- Closes a rover's belly from below after the hull shell is on, and the open nose up to at least z 380.
- Datum: centreline, x forward, belly face z 346, mm.
- Sits between the shell's rims, whose edges are at y ±240, from the tail at x -355 to x 285. The shell's front then rises at 52°.
- Rests on beams at x -342, -40, 177 and 273. M4 threads: y ±105 and ±220 on the rear two, ±220 on the front two.
- M6 bolts pass through at x -342, 177 and 273, y ±62, and at x -40 and 273, y ±150 and ±170.
- The front three beams can drain through open holes in their undersides, at x -40, y ±62, and at x 177 and 273, y ±105. A 20 mm hole through the front one, at y 0, z 360, lets in water from behind the pan's front edge.
- Two pods hang below on M4 screws at x 30 and 225, y ±132 and ±188; up to 1 kg each.
- Cables pass at (-70, ±160) in 16 mm grommets.
- Ahead of x -50 the bay gets wet and must drain. Behind it, water may only leave. At assembly, polyurethane sealant closes the seams at the rims and the seat on the beam at x -342.
- 20 a year. Too large for the shop's tumbler.

The beams carry the loads, so the pan only has to close the belly and hold two light pods. 1.2 mm 5052 is enough, with 302 mm as the longest span between beams. It's laser cut 479.4 mm wide, which leaves 0.3 mm at each rim for the sealant to fill, and has one bend. That bend turns up a 60 mm chin at 52°, in line with the shell's front.

Twelve 4.8 mm holes take the floor screws. The M6 bolts get 6.6 mm holes, and six more of that size let water out of the front three beams. Eight 10 mm holes drain the wet bay. The dry bay has two 16 mm holes for one-way valves instead.

A 1.2 mm sheet is too thin to tap, so the pods screw into clinched nuts in 5.4 mm holes. The outline gets a 0.3 mm edge break by hand.

CAD program (CadQuery, mm):

```python
"""Floor pan."""

import math
import cadquery as cq


def sin(angle):
    return math.sin(math.radians(angle))


def cos(angle):
    return math.cos(math.radians(angle))


def tan(angle):
    return math.tan(math.radians(angle))


CLEARANCE, SKIN_HOLE = {3: 3.4, 4: 4.5, 5: 5.5, 6: 6.6, 8: 9}, 4.8  # ISO 273; the skins take the coarse M4 hole
CLINCH_HOLE = {3: 4.2, 4: 5.4, 6: 8.75}
GROMMET_HOLE = 16
EDGE_BREAK = 0.3  # on sheet that is too large to tumble; the blank's edges are broken by hand
HULL_W = 560
BELLY = 346
TAIL = -355
SKIN = 1.2
BEND_R = 1.5
RIM_W = 40
NOSE = 430
NOSE_LOW = 533
CHIN_X = 285
CHIN_L = 60
WALL_Y = HULL_W / 2
CHIN_SLOPE = math.degrees(math.atan2(NOSE_LOW - BELLY, NOSE - CHIN_X))
V_APEX = -30
TUBE = 20
REAR_GASKET_GAP = 2
PANEL_X = TAIL + SKIN
FRAME_BACK = PANEL_X + REAR_GASKET_GAP
TAIL_BEAM_X, BULKHEAD_BEAM_X, MID_BEAM_X, NOSE_BEAM_X = FRAME_BACK + TUBE / 2, V_APEX - TUBE / 2, 177, 273
BEAM_XS = (TAIL_BEAM_X, BULKHEAD_BEAM_X, MID_BEAM_X, NOSE_BEAM_X)
FLOOR_SCREW_YS = (-220, -105, 105, 220)
FLOOR_GROMMET_X = -70
DRAIN_D, DRAIN_Y, DRAIN_XS, DRAIN_VALVE_XS = 10, 215, (-20, 157, 197, 253), (-315, -75)
BASE_BOLT_Y = 62
LIFT_Y = 160
BRACKET_BOLT = 10
BRACKET_BOLT_YS = [s * LIFT_Y + k * BRACKET_BOLT for s in (-1, 1) for k in (-1, 1)]
POD_SCREWS = [(x, y) for x in (30, 225) for y in (-28, 28)]

FLOOR_SCREWS = [(x, y) for x in BEAM_XS for y in FLOOR_SCREW_YS if abs(y) > LIFT_Y or x < 0]
BASE_BOLTS = [(x, s * BASE_BOLT_Y) for x in (MID_BEAM_X, NOSE_BEAM_X) for s in (-1, 1)]
BRACKET_BOLTS = [(x, y) for x in (BULKHEAD_BEAM_X, NOSE_BEAM_X) for y in BRACKET_BOLT_YS]
TOW_BOLTS = [(TAIL_BEAM_X, s * BASE_BOLT_Y) for s in (-1, 1)]
DRAINS, DRAIN_VALVES = [(x, s * DRAIN_Y) for x in DRAIN_XS for s in (-1, 1)], [(x, 0) for x in DRAIN_VALVE_XS]
BEAM_DRAINS = [(x, s * y) for x, y in zip(BEAM_XS[1:], (BASE_BOLT_Y, FLOOR_SCREW_YS[2], FLOOR_SCREW_YS[2])) for s in (-1, 1)]  # under their unused holes
POD_NUTS = [(x, s * LIFT_Y + y) for x, y in POD_SCREWS for s in (-1, 1)]


def make_floor_pan():
    """Open holes drain the wet bay and the beams in it; the dry bay has holes for two one-way valves."""
    chin = (CHIN_X + CHIN_L * cos(CHIN_SLOPE), BELLY + CHIN_L * sin(CHIN_SLOPE))
    chin_top = (chin[0] - SKIN * sin(CHIN_SLOPE), chin[1] + SKIN * cos(CHIN_SLOPE))
    bend_top = (CHIN_X - SKIN * tan(CHIN_SLOPE / 2), BELLY + SKIN)
    pan = (
        cq.Workplane("XZ")
        .polyline([(TAIL, BELLY), (CHIN_X, BELLY), chin, chin_top, bend_top, (TAIL, BELLY + SKIN)])
        .close()
        .extrude(WALL_Y - RIM_W - 0.3, both=True)
    )
    # the bend
    pan = pan.edges(cq.selectors.NearestToPointSelector((CHIN_X, 0, BELLY))).fillet(BEND_R + SKIN)
    pan = pan.edges(cq.selectors.NearestToPointSelector((bend_top[0], 0, bend_top[1]))).fillet(BEND_R)
    # the cut edges, on both faces of the sheet
    pan = (
        pan.faces("<X or >X or <Y or >Y")
        .edges()
        .filter(lambda edge: edge.Length() > SKIN + 0.001)
        .chamfer(EDGE_BREAK)
    )
    return (
        pan.copyWorkplane(cq.Workplane("XY", origin=(0, 0, BELLY)))
        .pushPoints(FLOOR_SCREWS)
        .circle(SKIN_HOLE / 2)
        .cutBlind(SKIN)
        .pushPoints(BASE_BOLTS + TOW_BOLTS + BEAM_DRAINS + BRACKET_BOLTS)
        .circle(CLEARANCE[6] / 2)
        .cutBlind(SKIN)
        .pushPoints(DRAINS)
        .circle(DRAIN_D / 2)
        .cutBlind(SKIN)
        .pushPoints(POD_NUTS)
        .circle(CLINCH_HOLE[4] / 2)
        .cutBlind(SKIN)
        .pushPoints([(FLOOR_GROMMET_X, s * LIFT_Y) for s in (-1, 1)] + DRAIN_VALVES)
        .circle(GROMMET_HOLE / 2)
        .cutBlind(SKIN)
    )


result = make_floor_pan()
```
